- Brings a small steering lever back to the middle when its motor is switched off.
- Datum: the lever's upright pivot, and the base plate's top.
- Around the pivot stands a fixed arbor, 2.0 mm across and 1.25 high. The lever's hub, 2.9 mm across, turns 1.35 mm above the plate.
- A fixed post 2.2 mm wide stands 4.5 mm aft of the pivot. A moving post, 2.2 mm across, is on the lever 10 mm aft. At neutral the two are in line.
- Travel: 25 degrees each way.
- Friction to overcome at the middle: about 0.33 mN m. The motor can give 2 mN m and must also pull wing film, so take no more than about half of that at full lock.
- 20,000 a year.

A single torsion spring can centre both ways if its two legs straddle both posts. Whichever way the lever turns, one leg stays on the fixed post and the other is carried off.

Stainless wire of 0.25 mm is coiled 3.5 turns at 2.45 mm mean diameter. With the legs' share counted as 0.63 turn, the rate is 190,000 x 0.25⁴/(64 x 2.45 x 4.13) = 1.15 mN m per radian. A preload of 25 degrees gives 0.5 mN m at the middle, above the friction, and full lock gives 1.0. The wire then sees about 650 MPa.

The program draws the spring as fitted. It must be wound 25 degrees further, to 3.57 turns, so that its free legs cross by that angle. Wound with parallel legs it would have no preload, and friction would stop the lever short of the middle.

The half turn puts the legs on opposite sides, 2.2 mm apart inside, so they touch the posts without slack. They run 11.5 mm aft, past the moving post. The coil is 1.2 mm high and fits under the hub. Spreading the legs opens the coil, so its 2.2 mm bore can't grip the arbor. Off the middle the coil leans lightly on one side of the arbor, because the two posts push at different distances from the pivot.

The part in build123d (millimetres):

```python
"""Centring spring as fitted; free, its legs cross by 25 degrees.

Z is the lever's pivot and X runs aft. Z = 0 is the middle of the lowest wire, 0.125 above the base plate's top.
"""

from math import cos, radians, sin
from build123d import *

SPRING_WIRE = 0.25
SPRING_TURNS = 3.5
SPRING_PITCH = 0.27
SPRING_LEG = 11.5
SPRING_POST_W = 2.2
SPRING_R = (SPRING_POST_W + SPRING_WIRE) / 2


def coil(plane, radius, angle, pitch):
    """A coil that leaves the plane's origin along its X, bends toward its Y and climbs along its Z."""
    halves, rest = divmod(round(angle), 180)
    ends = [Vector(0, 2 * radius * (k % 2), pitch * angle / 360 * k / halves) for k in range(halves + 1)]
    if rest:
        ends.append(ends[-1] + Vector(radius * sin(radians(rest)), radius * (1 - cos(radians(rest)))) * (-1) ** halves)
    ends = [plane.from_local_coords(end) for end in ends]
    return [Edge.make_tangent_arc(a, plane.x_dir * (-1) ** k, b) for k, (a, b) in enumerate(zip(ends, ends[1:]))]


def spring_path():
    turns = coil(Plane((0, SPRING_R, 0), x_dir=(-1, 0, 0), z_dir=(0, 0, 1)), SPRING_R, 360 * SPRING_TURNS, SPRING_PITCH)
    leg = Vector(SPRING_LEG, 0, 0)
    return [Edge.make_line(turns[0] @ 0 + leg, turns[0] @ 0), *turns, Edge.make_line(turns[-1] @ 1, turns[-1] @ 1 + leg)]


path = spring_path()
diameter = SPRING_WIRE

with BuildPart() as wire:
    with BuildSketch(Plane(path[0] @ 0, z_dir=path[0] % 0)):
        Circle(diameter / 2)
    sweep(path=Wire(path))

result = wire.part
```
